Each pole of a motor switch has two fixed contacts, which lead the current from a contact tip inside the module to a push-on lead behind it. With four poles that makes eight a switch and 400,000 a year.

Positions are from the centre of the tip, heights from the chamber floor towards the rear.

- Tip: a disc with a 4 mm back face, on the side away from the floor. It is pressed with 2.4 N towards the floor.
- Floor: free for 3.9 mm to either side.
- Way out: a slot 6.3 x 0.8 mm, centred 3.4 mm to one side, through plastic up to height 3.5 mm. The slot's inner edge is cut back by 1 mm.
- Lead: a standard 6.3 x 0.8 mm receptacle, which covers the last 7.9 mm of the tab. Pushing it on must not drive the contact back into the chamber.
- Two of the eight also take a thin soldered coil lead, clear of the receptacle.
- Current: 16 A at 400 V, in damp air.

Tip seat, conductor and tab can all be one bent strip, which saves a joint in each current path. At 400,000 a year a progressive die pays. I use 0.8 mm brass, the thickness of the standard tab: it is springy enough for a receptacle and bends well. Tin keeps the tab from tarnishing and takes solder.

The foot lies on the chamber floor, so the tip's force goes straight into the plastic. The bend has an inside radius of 1 mm, which fits the cut-back edge of the slot and leaves the weld area flat.

The tab ends at 15.5 mm, with a 1.7 mm detent hole and chamfered corners for the receptacle. A 1.2 mm solder eye sits at 5.8 mm, below the part that the receptacle covers. All eight have it, so there is only one part to stamp. At the eye 4.1 mm² remains, or 16 / 4.1 = 3.9 A/mm².

Once the contact is in its slot, a lug is pushed out 0.4 mm just behind the plastic. It takes the thrust of the receptacle.

CAD program (FreeCAD, mm):

```python
"""Fixed contact. The foot lies on z = 0 from below; the tab stands along +z."""

import math

import FreeCAD as App
import Part
from FreeCAD import Vector

TAB_W, TAB_T, TAB_X, TAB_L, FOOT_L, TAB_BOSS = 6.3, 0.8, 3, 15.5, 3, 3.5  # flat push-on tab 6.3 x 0.8
TAB_LEAD, TAB_HOLE, TAB_DETENT, TAB_BEND = 1, 1.7, 4, 1
EYE_D, EYE_Z = 1.2, 5.8  # solder eye, behind the 7.9 that the receptacle covers
STAKE = 0.4


def hole(d, z):
    """A cylinder along x, through the tab at height z."""
    return Part.makeCylinder(d / 2, TAB_T + 2, Vector(TAB_X - 1, 0, z), Vector(1, 0, 0))


def bend(r):
    """A quarter arc about the centre of the bend, from the foot to the tab."""
    x, z, k = TAB_X - TAB_BEND, TAB_BEND, r * math.sqrt(0.5)
    return Part.Arc(point(x, z - r), point(x + k, z - k), point(x + r, z)).toShape()


def point(x, z):
    return Vector(x, -TAB_W / 2, z)


staked = True

outer = [
    point(TAB_X + TAB_T, TAB_BEND),
    point(TAB_X + TAB_T, TAB_L),
    point(TAB_X, TAB_L),
    point(TAB_X, TAB_BEND),
]
foot = [
    point(TAB_X - TAB_BEND, 0),
    point(-FOOT_L, 0),
    point(-FOOT_L, -TAB_T),
    point(TAB_X - TAB_BEND, -TAB_T),
]
section = Part.Wire(
    Part.makePolygon(outer).Edges
    + [bend(TAB_BEND)]
    + Part.makePolygon(foot).Edges
    + [bend(TAB_BEND + TAB_T)]
)
contact = Part.Face(section).extrude(Vector(0, TAB_W, 0))

lead = [
    e for e in contact.Edges
    if abs(e.CenterOfMass.z - TAB_L) < 1e-4 and abs(abs(e.CenterOfMass.y) - TAB_W / 2) < 1e-4
]
contact = contact.makeChamfer(TAB_LEAD, lead)
contact = contact.cut(hole(TAB_HOLE, TAB_L - TAB_DETENT))
contact = contact.cut(hole(EYE_D, EYE_Z))
if staked:  # a lug, pushed out behind the base, takes the thrust of the receptacle
    lug = Part.makeBox(STAKE, 3.6, 1, Vector(TAB_X - STAKE, -1.8, TAB_BOSS))
    contact = contact.fuse(lug).removeSplitter()
    contact = contact.cut(lug.translated(Vector(TAB_T, 0, 0)))

result = contact
Part.show(result)
```
